A steel cross plate, 160 mm high and 20 thick, joins two mast rails whose inner edges are at x = ±260, and a lift cylinder standing 85 mm ahead of the plate's middle twists it with 2.8 kN m under the rated load. This part, welded to the plate's rear face, must hold the twist at the cylinder to 0.2°, so that the cylinder stays upright. A 12 mm end plate inside each end of this part, welded to it and to the cross plate, keeps the box square. Chain lugs occupy the rear face from x = ±245.5 outward, another mast stage has a tie that passes 61 mm behind the face, and a cross member whose top is level with the plate's lower edge lies right behind it. Two hundred a year are wanted.

A flat plate is poor in torsion; a closed box is good. A channel welded on by its toes turns the plate into a box without any folding.

The section is 140 x 45 x 8 mm in S355. No standard channel has this size, so two are cut from each length of hot-finished square tube 140 x 140 x 8, whose rounded corners barely change the sum. The plate alone has a torsion constant of 0.39 million mm⁴, and the box has 5.1 million. Each side takes half the moment, 1.4 kN m. Over 235 mm of box and the last 25 mm of bare plate that gives about 0.11°.

The channel is sawn to 470 mm, so its ends stop 10.5 mm short of the chain lugs. Its 45 mm depth passes the moving tie with 16 mm to spare. Its 140 mm width leaves 10 mm of plate above and below, for the welds and to clear the cross member.

CAD program (FreeCAD, mm):

```python
"""Foot channel. Welded toes-on behind the cross plate, it closes that into a box, which takes the lift cylinder's twist.

It is drawn on end: its z runs along the brief's x, from the end at x = -235."""

import FreeCAD as App
import Part
from FreeCAD import Vector

FOOT_CHANNEL = (140, 45, 8)
FOOT_CHANNEL_L = 470


def channel(length, width, height, wall):
    """Along z, its back on x = 0 and its flanges toward -x."""
    rail = Part.makeBox(height, width, length, Vector(-height, -width / 2, 0))
    inside = Part.makeBox(height - wall, width - 2 * wall, length, Vector(-height, wall - width / 2, 0))
    return rail.cut(inside)


result = channel(FOOT_CHANNEL_L, *FOOT_CHANNEL)
Part.show(result)
```
